- Part of a push-push latch on a tyre changer's clamp pedal: it leads a small pin round a cam track.
- Pivot: an M4 screw on the pedal's arm, with a wave washer that brakes the link.
- Follower: a hardened 3.5 mm pin, 11.8 mm long, 50 mm from the pivot. It must stay square and tight in the link.
- Space: the cam's face is 3.9 mm from the washer face on which the link lies. The track is 4 mm deep.
- Motion: a few degrees either way, with every press of the pedal.
- Load: about 90 N along the link while latched.
- Dirt and damp from shoes.
- 1,000 a year.

With only 3.9 mm between washer and cam, I use 3 mm sheet, which leaves 0.9 mm clear. That is ample for 90 N. The pin takes this load in the track, about 4.2 mm to one side of the strip's middle, so it bends the link as well as pressing along it. Even through the pivot hole the 12 mm wide strip sees only about 35 MPa, 4 of it direct and the rest bending, against a yield point of 235 MPa.

The link is a flat S235 laser blank, 62 mm long with rounded ends. Its two holes do different work. The pivot is drilled 4.1 mm, free on the M4 screw. The other is reamed 0.03 mm under the pin's 3.5 mm, so the pin presses in and needs no head or clip. The pin can then reach 3.5 mm into the track without touching its floor.

After tumbling to take off the burrs, the link is zinc plated with the reamed hole masked, since plating would upset the press fit.

CAD program (OpenSCAD, mm):

```openscad
/* Latch link. */

$fn = 96;

TIGHT = 0.03;  // the follower pin's hole is reamed so much under size, for a press fit

LATCH_L = 50;
LATCH_T = 3;
LATCH_PIN = 3.5;

eps = 0.01;

module hole(d) {
    translate([0, 0, -eps])
        cylinder(d = d, h = LATCH_T + 2 * eps);
}

difference() {
    linear_extrude(height = LATCH_T)
        translate([LATCH_L / 2, 0])
            offset(r = 5)
                offset(delta = -5)
                    square([LATCH_L + 12, 12], center = true);

    hole(4.1);
    translate([LATCH_L, 0, 0])
        hole(LATCH_PIN - TIGHT);
}
```
